Four of these wheels carry an engraver's bridge along two slotted aluminium rails, so we need 6,000 a year. Take the middle of the wheel on its axle as datum.

The wheel turns on two 625 bearings (5 x 16 x 5) with a 1 mm shim between their inner rings. A clamped axle holds the stack, which is 11 wide.

The rail's top face lies 10.94 below the axle. Its slot has a 90° mouth, 8 wide at the top and 0.8 deep. We want 0.06 of preload in that mouth. Screws set it: they press smaller wheels up against the rail's underside, with 1 of travel either way, and so draw the bridge down. Nothing else fixes the axle's height. A toothed belt, 6 wide, lies in the slot with its upper face 12 below the axle, and the wheel must hold it down.

The nearest fixed corner is 12.4 from the axle. One wheel bears up to 120 N and rolls at 300 mm/s in dusty air, without lubrication.

Running dry on anodised aluminium calls for a plastic that slides well and holds its size, so the wheel is acetal, turned from rod.

With its bearings in, the wheel has a diameter of 24, which just reaches the belt and leaves 0.4 to the fixed corner. The tread has a flat 6 wide, as wide as the belt it presses down, with 45° flanks that match the rail's mouth. At the rail's top face the wheel is then 8.12 wide against a mouth of 8: that is 0.06 of preload on each flank.

Inside, a web 1 mm thick stands between the bearings' outer rings, matching the shim between the inner ones. Clamping the axle therefore puts no side load on the balls. The web's bore of 13.9 stays clear of the inner rings.

The seats are 15.92, so the bearings press in with 0.08, and 0.3 chamfers start them. The wheel is 11 wide, flush with the bearings.

The press fit also swells the wheel. The seats give by 0.04 in radius, and about 0.03 of that reaches the tread, so a wheel turned to 24 would grow to 24.06, and with the axle at 10.94 the preload would come to 0.09 instead of 0.06. The tread is therefore turned to 23.94, flanks included, and the bearings bring it to 24. At the rail's top face the wheel's half width is then 3 + (12 - 10.94) = 4.06 against 4, which is the 0.06 wanted. The screws are set with the bearings in.

CAD program (build123d, mm):

```python
"""Top wheel."""

from collections import namedtuple
from build123d import *

BAR_W, BAR_H = 20, 30
RAIL_Z = 43
RAIL_TOP = RAIL_Z + BAR_H / 2
Wheel = namedtuple("Wheel", "d seat bearing_w ring z ys")
TREAD_W = 6
SHIM_T = 1
SEAT_TIGHT = 0.08
TREAD_SWELL = 0.06  # the pressed-in bearings widen the tread's diameter by so much
WHEEL_PRELOAD = 0.06
TOP_WHEEL_D, BEAM_ROOM = 24, 0.7  # the rear wheels run 0.7 clear of the bridge's beam, and 0.4 clear of the fixed corner
TOP_WHEEL = Wheel(TOP_WHEEL_D, 16, 5, 8.5, RAIL_TOP + 11 - WHEEL_PRELOAD, (-72, (BAR_W + TOP_WHEEL_D) / 2 + BEAM_ROOM))


def outline(points, plane=Plane.XY):
    """A face through the corners; a third number rounds that corner."""
    with BuildSketch(plane) as sketch:
        Polygon(*[p[:2] for p in points], align=None)
        for x, y, *r in points:
            if r and r[0]:
                fillet(sketch.vertices().sort_by_distance((x, y, 0))[0], r[0])
    return sketch.sketch


def turned(profile):
    """A profile of (radius, z), revolved."""
    revolve(outline(profile, Plane.XZ), Axis.Z)


def wheel_half(wheel):
    return wheel.bearing_w + SHIM_T / 2


def wheel_profile(wheel):
    """Half of a wheel, from the web outward and over the tread: radius, z."""
    half, seat = wheel_half(wheel), (wheel.seat - SEAT_TIGHT) / 2
    return [(seat - 1, SHIM_T / 2), (seat, SHIM_T / 2), (seat, half - 0.3), (seat + 0.3, half), (wheel.d / 2 - half + TREAD_W / 2, half), (wheel.d / 2, TREAD_W / 2)]


wheel = TOP_WHEEL._replace(d=TOP_WHEEL_D - TREAD_SWELL)  # as turned; the bearings bring it to its full diameter

with BuildPart() as tyre:
    turned(wheel_profile(wheel) + [(r, -z) for r, z in wheel_profile(wheel)[::-1]])

result = tyre.part
```
